Please design the piece that ties the upper part of a robot's front panel to a deck. The robot is 60 a year with one piece on each side, so 120.

Coordinates are from the robot's centre, X forward, Y left, left side given. The deck's top lies at height 864 and has an M5 thread at (-25, 215). The front panel is 3 mm ABS. At this height it ends at a seam at x = -6, and its inner face runs in a gentle curve from about (8, 251) to (115, 209). It leans inward going up, by 7 to 9°. A separate side panel covers everything behind the seam and is fitted later, so a screwdriver can come from above only behind the seam.

The front panel slides on rearward, flat along the deck, and pins lower down locate it. Somebody leaning on it may push or pull with 100 N.

The screw has to sit behind the seam while the panel ends in front of it. The piece is therefore a curved strip with a tongue that reaches back.

I cut it from 6 mm ABS sheet on a router and bond its curved edge to the panel, like to like. A laser would melt the edge that is bonded, and ABS gives off hydrogen cyanide under it. The cutter's radius where the tongue meets the strip does no harm. The edge is square and meets the leaning panel at its top; at its foot a gap of about 0.9 mm is left, which a two-part acrylic adhesive fills. One outline does for both sides when turned over. The strip reaches about 45 mm inward from the panel and follows it for roughly 115 mm.

The tongue is 24 mm wide with a round end and has a 7 mm hole at (-25, 215). An M5 screw has 1 mm of play all round there, which takes up errors of forming and bonding, since pins elsewhere locate the panel. A 15 mm washer under the head spreads the clamp over the plastic and still lies 4.5 mm inside the tongue's edge. The underside is plain, so the piece slides along the deck to its place.

The part in FreeCAD (millimetres):

```python
"""Front upper rib, left side. X and Y are the robot's; z = 0 is the deck's top, at height 864."""

import math

import FreeCAD as App
import Part
from FreeCAD import Vector

HEIGHT = 1500
WALL = 3
BOND = 0.1
HEAD_INSET = 8
TOWER = [
    (40, -343, 343, 343, 0, 2, 2),
    (105, -343, 343, 343, 0, 2, 2),
    (215, -330, 320, 323, -6, 2, 2),
    (450, -328, 294, 298, -25, 2.1, 2.15),
    (650, -328, 271, 282, -45, 2.2, 2.3),
    (850, -325, 232, 263, -65, 2.1, 2.5),
    (1100, -319, 160, 236, -90, 2.2, 2.8),
    (1240, -314, 125, 219, -105, 2.5, 3),
    (1300, -312, 98, 207, -110, 2.4, 3),
    (1360, -310, 58, 184, -120, 2.2, 2.8),
    (1420, -307, 29, 170, -130, 2.2, 2.7),
    (1470, -304, 3, 160, -145, 2.2, 2.7),
    (1520, -300, -50, 148, -170, 2.3, 2.7),
]
SCREEN_TILT, SCREEN_X, SCREEN_Z = 21, 210, 956
CHEST_HALF, CHEST_FOOT, CHEST_TOP, CHEST_R = 158, -270, 335, 65  # in the screen's plane
CHEST_FLARE, CHEST_DEPTH, CHEST_BLEND, CHEST_EDGE, CROWN_R = 0.35, 220, 45, 22, 34
BEARINGS = [0, 9, 17, 23, 28, 32, 35, 37.5, 40, 42.5, 45, 48, 52, 57, 63, 70, 78, 87, 97, 108, 119, 130, 141, 151, 161, 171, 180]
LEVELS = [70, 90, 110, 135, 165, 200, 245, 300, 365, 430, 490, 540, 578, 605, 625, 641, 655, 667, 678, 688, 698, 708, 719, 731, 745, 762, 783, 810, 845, 890, 945, 1005,
          1060, 1110, 1150, 1182, 1207, 1227, 1244, 1260, 1275, 1290, 1305, 1321, 1338, 1357, 1378, 1400, 1422, 1442, 1459, 1473, 1484, 1493, 1499.5, 1504, 1506.7, 1507.9]
DECK_T = 4
UPPER_Z = 860
UPPER_TOP = UPPER_Z + DECK_T
RIB_T = 6
RIB_W = 48
RIB_HOLE = 7
RIB_TONGUE = (45, 24)
FRONT_UPPER_RIB = (UPPER_TOP, (61, 88), (-25, 215))
UP = Vector(0, 0, 1)
AHEAD = Vector(1, 0, 0)
LEFT = Vector(0, 1, 0)
SIN, COS = math.sin(math.radians(SCREEN_TILT)), math.cos(math.radians(SCREEN_TILT))
FAR = 400


def polar(r, angle):
    return r * math.cos(math.radians(angle)), r * math.sin(math.radians(angle))


def arcs(points):
    return [Part.Arc(*(Vector(x, y, 0) for x, y in points[k:k + 3])).toShape() for k in range(0, len(points) - 2, 2)]


def line(a, b):
    return Part.LineSegment(Vector(*a, 0), Vector(*b, 0)).toShape()


def tower_row(z):
    """The tower's sizes at a height, on curves through its rows that never overshoot them."""
    k = min(max(sum(r[0] <= z for r in TOWER) - 1, 0), len(TOWER) - 2)

    def rate(i, c):
        p, q = ((TOWER[j + 1][c] - TOWER[j][c]) / (TOWER[j + 1][0] - TOWER[j][0]) for j in (max(i - 1, 0), min(i, len(TOWER) - 2)))
        return 2 * p * q / (p + q) if p * q > 0 else 0

    a, b = TOWER[k:k + 2]
    h = b[0] - a[0]
    t = (z - a[0]) / h
    return [(1 + 2 * t) * (1 - t) ** 2 * a[c] + t * (1 - t) ** 2 * h * rate(k, c) + t * t * (3 - 2 * t) * b[c] + t * t * (t - 1) * h * rate(k + 1, c) for c in range(1, 7)]


def corner(a, b, r):
    """Distance from the rounded edge between two faces that lie a and b away."""
    return math.hypot(max(a + r, 0), max(b + r, 0)) + min(max(a, b) + r, 0) - r


def outside(x, y, z):
    """How far a point is outside the skin: the tower, with the chest blended on, faced for the screen and crowned."""
    rear, front, half, mid, n_front, n_rear = tower_row(z)
    long, n = (front - mid, n_front) if x > mid else (mid - rear, n_rear)
    tower = ((abs((x - mid) / long) ** n + abs(y / half) ** n) ** (1 / n) - 1) * half
    out, up = (x - SCREEN_X) * COS + (z - SCREEN_Z) * SIN, (z - SCREEN_Z) * COS - (x - SCREEN_X) * SIN
    chest = corner(abs(y) - CHEST_HALF, max(CHEST_FOOT - up, up - CHEST_TOP), CHEST_R) + CHEST_FLARE * out * (1 + out / CHEST_DEPTH)
    body = -corner(-tower, -chest, CHEST_BLEND)
    return corner(corner(body, out - HEAD_INSET, CHEST_EDGE), z - HEIGHT - HEAD_INSET, CROWN_R)


def skin_point(start, way):
    """Where a ray from inside meets the skin, and the normal there."""
    near, far = 0, 2 * FAR
    for _ in range(28):
        t = (near + far) / 2
        spot = [s + t * w for s, w in zip(start, way)]
        near, far = (t, far) if outside(*spot) < 0 else (near, t)
    spot = Vector(*spot)
    normal = Vector(*[outside(*(spot + w * 0.02)) - outside(*(spot - w * 0.02)) for w in (AHEAD, LEFT, UP)])
    return spot, normal.normalize()


def section(z):
    spine = 60 * math.sin(math.pi * min(z, 1100) / 1400) ** 2 - 170 * (max(z - 700, 0) / 800) ** 1.5  # runs behind the chest and up into the head
    return [skin_point((spine, 0, z), (*polar(1, a), 0)) for a in BEARINGS]


def hull(depth):
    """The surface that lies so far under the skin."""
    wires = []
    for z in LEVELS:
        left = [spot - normal * depth for spot, normal in section(z)]
        if z in (LEVELS[0], LEVELS[-1]):
            left = [Vector(p.x, p.y, left[0].z) for p in left]
        points = left[::-1] + [Vector(p.x, -p.y, p.z) for p in left[1:-1]]
        curve = Part.BSplineCurve()
        curve.interpolate(Points=points, PeriodicFlag=True, Parameters=[180.0 - a for a in BEARINGS[:0:-1]] + [180.0 + a for a in BEARINGS])
        wires.append(Part.Wire([curve.toShape()]))
    return Part.makeLoft(wires, False, False, False, 8).Faces[0].Surface


def seat(surface, start, way):
    """The point where a ray from inside meets a hull, and the normal there."""
    hits = Part.LineSegment(start, start + way * FAR).intersectCS(surface)[0]
    spot = max((Vector(p.X, p.Y, p.Z) for p in hits), key=lambda p: p.dot(way))
    normal = surface.normal(*surface.parameter(spot))
    return spot, normal if normal.dot(way) > 0 else normal * -1


def plan(z, bearing, depth, centre=0):
    """The point of a level's outline at a bearing, so far under the skin."""
    way = Vector(*polar(1, bearing), 0)
    spot, normal = skin_point((centre, 0, z), way)
    p = spot - way * (depth / normal.dot(way))
    return round(p.x, 2), round(p.y, 2)


def spread(first, last, count):
    return [first + (last - first) * k / (count - 1) for k in range(count)]


def bond_line(z, first, last, count=7, depth=WALL, centre=0):
    """Points on the inside of a shell, less the adhesive."""
    surface = hull(depth)
    seats = [seat(surface, Vector(centre, 0, z), Vector(*polar(1, a), 0)) for a in spread(first, last, count)]
    spots = [spot - normal * (BOND / 2) for spot, normal in seats]
    return [(round(p.x, 2), round(p.y, 2)) for p in spots]


z, (first, last), screw = FRONT_UPPER_RIB
rim, inner = bond_line(z + RIB_T, first, last), [plan(z, a, RIB_W) for a in spread(first, last, 3)]
profile = Part.Wire(arcs(rim) + [line(rim[-1], inner[-1])] + arcs(inner[::-1]) + [line(inner[0], rim[0])])
rib = Part.Face(profile).extrude(UP * RIB_T)

x, y = screw
length, r = RIB_TONGUE[0], RIB_TONGUE[1] / 2
slot = Part.Wire([
    line((x, y - r), (x + length, y - r)),
    *arcs([(x + length, y - r), (x + length + r, y), (x + length, y + r)]),
    line((x + length, y + r), (x, y + r)),
    *arcs([(x, y + r), (x - r, y), (x, y - r)]),
])
tongue = Part.Face(slot).extrude(UP * RIB_T)
hole = Part.makeCylinder(RIB_HOLE / 2, RIB_T + 2, Vector(x, y, -1))

result = rib.fuse(tongue).removeSplitter().cut(hole)
Part.show(result)
```
